On a robot's 10 mm elbow pin, a gap of 33 mm between a lever's flat face and the inner ring of a ball bearing has to be kept from closing. The inner ring is 15 mm across and turns with pin and lever, while the shield just outside it turns with the forearm and mustn't be touched; a spring washer elsewhere on the pin takes up about half a millimetre of play. Some 90 N acts along the pin. The arm is built 200 times a year, with one such part in each.

A plain tube on the pin does this, cut from 303 bar on the lathe in one chucking. Both end faces have to be square, since they bear on the lever and the ring.

The outside is 14 mm. That stays 0.5 mm inside the edge of the 15 mm inner ring, so the sleeve can't rub on the shield. The bore is 10.1 mm and slides over the pin without a ground fit.

Its length is 32.8 mm, 0.2 mm less than the gap. A sleeve a little too long would wedge the bearings apart; a short one only leaves play, which the spring washer takes up.

The load is slight: 90 N on 74 mm² of end face is about 1.2 N/mm². Wall thickness is therefore set by the ring and the pin, and not by strength.

CAD program (FreeCAD, mm):

```python
"""Long sleeve."""

import FreeCAD as App
import Part
from FreeCAD import Vector

LEVER_IN = 12
FORE_IN = 23
PIVOT_FLANGE = (28, 2)
BEARING_IN = FORE_IN - PIVOT_FLANGE[1]
SLEEVE_D, SLEEVE_BORE, SLEEVE_PLAY = 14, 10.1, 0.2
LONG_SLEEVE = BEARING_IN + LEVER_IN - SLEEVE_PLAY
bore = SLEEVE_BORE
outside = SLEEVE_D
length = LONG_SLEEVE

ring = Part.makeCylinder(outside / 2, length)
ring = ring.cut(Part.makeCylinder(bore / 2, length + 2, Vector(0, 0, -1)))

result = ring
Part.show(result)
```
